Customers bolt their own grippers to the end of a robot wrist, so this part must present an ISO 9409-1-40-4-M6 face (50 mm spigot, 25 mm recess, four M6 on 40 mm, 6 mm dowel) 10 mm in front of the wrist's drive hub. The hub is 50 mm across, with a 16 mm centring bore, a 6 mm dowel on a 40 mm circle at 45° from one M6 hole, standing out 3.5 mm, and six M4 threads on the same circle at 13° to either side of 135°, 225° and 315°. It passes on up to 33 N m of twist and carries 8 kg, grippers are changed often, and 400 are needed a year.

Threads that are used at every gripper change should be in steel, so I turn the flange from C45 bar and blacken it.

The hub's screws share the 40 mm circle with the tool's M6 threads, in the gaps between them. That keeps the 25 mm recess unbroken. Their heads sink into 7.5 mm counterbores to half the thickness, so the tool face stays flat. Six M4 at about 4 kN each hold 6 × 4,000 × 0.15 × 0.02 = 72 N m by friction, against 33 N m.

One 6 mm hole is reamed right through at 45°. The hub's dowel enters it from behind. A second dowel, pressed in from in front, clocks the gripper, so both joints use the same hole. A 16 mm spigot, 3 mm long, centres the flange in the hub. The recess is 6 mm deep, and a 12 mm bore runs through its floor.

CAD program (FreeCAD, mm):

```python
"""Tool flange."""

import math
import FreeCAD as App
import Part
from FreeCAD import Vector


def polar(r, angle):
    return r * math.cos(math.radians(angle)), r * math.sin(math.radians(angle))


def circle_of(pcd, count, start=0):
    return [polar(pcd / 2, start + 360 * k / count) for k in range(count)]


WRIST_LENGTH = 110
LEAD = 0.5
PLAY = 0.02
CLEAR = {3: 3.4, 4: 4.5, 5: 5.5, 6: 6.6, 8: 9, 10: 11, 12: 13.5}
DOWEL_D = 6
WAVE_17_FLANGE, WAVE_17_FACE = 8, 24
WRIST_FRONT = 52
J6_PLATE_THICK = 6
J6_CASE = WRIST_FRONT + J6_PLATE_THICK + WAVE_17_FLANGE
J6_OUTPUT = J6_CASE + WAVE_17_FACE
HUB_THICK, HUB_BORE = 10, 16
HUB_BOLTS = [polar(20, angle + side) for angle in (135, 225, 315) for side in (-13, 13)]  # HUB_BOLTS: the M4 screws into the hub, clear of the 25 recess
TOOL_D, TOOL_RECESS = 50, 25
TOOL_BOLTS, TOOL_DOWEL = circle_of(40, 4), polar(20, 45)
TOOL_THICK = WRIST_LENGTH - J6_OUTPUT - HUB_THICK
TOOL_FLANGE = [
    (12, -3),
    (HUB_BORE - PLAY, -3, LEAD),
    (HUB_BORE - PLAY, 0),
    (TOOL_D - PLAY, 0, LEAD),
    (TOOL_D - PLAY, TOOL_THICK, LEAD),
    (TOOL_RECESS, TOOL_THICK, LEAD),
    (TOOL_RECESS, TOOL_THICK - 6),
    (12, TOOL_THICK - 6),
]


def spin(profile):
    """Revolves a section of (diameter, height) points."""
    points = [Vector(d / 2, 0, z) for d, z in chamfered(profile)]
    face = Part.Face(Part.makePolygon(points + points[:1]))
    return face.revolve(Vector(0, 0, 0), Vector(0, 0, 1), 360)


def chamfered(profile):
    """A section's points, with a chamfer at each corner that has a third size."""
    out = []
    for k, (d, z, *size) in enumerate(profile):
        for e, w, *_ in (profile[k - 1], profile[(k + 1) % len(profile)]) if size else ():
            share = size[0] / math.hypot((e - d) / 2, w - z)
            out.append((d + (e - d) * share, z + (w - z) * share))
        out += [] if size else [(d, z)]
    return out


def holes(points, top, d, depth):
    """Cylinders that go down from a height at each point."""
    return [Part.makeCylinder(d / 2, depth, Vector(x, y, top - depth)) for x, y in points]


cuts = [
    # counterbores
    *holes(HUB_BOLTS, TOOL_THICK, 7.5, TOOL_THICK / 2),
    # screw holes
    *holes(HUB_BOLTS, TOOL_THICK / 2, CLEAR[4], TOOL_THICK / 2 + 0.5),
    # tool screws
    *holes(TOOL_BOLTS, TOOL_THICK, 6, TOOL_THICK + 2),
    # dowels
    *holes([TOOL_DOWEL], TOOL_THICK, DOWEL_D, TOOL_THICK + 0.5),
]

piece = spin(TOOL_FLANGE)
for tool in cuts:
    piece = piece.cut(tool)

result = piece.removeSplitter()
Part.show(result)
```
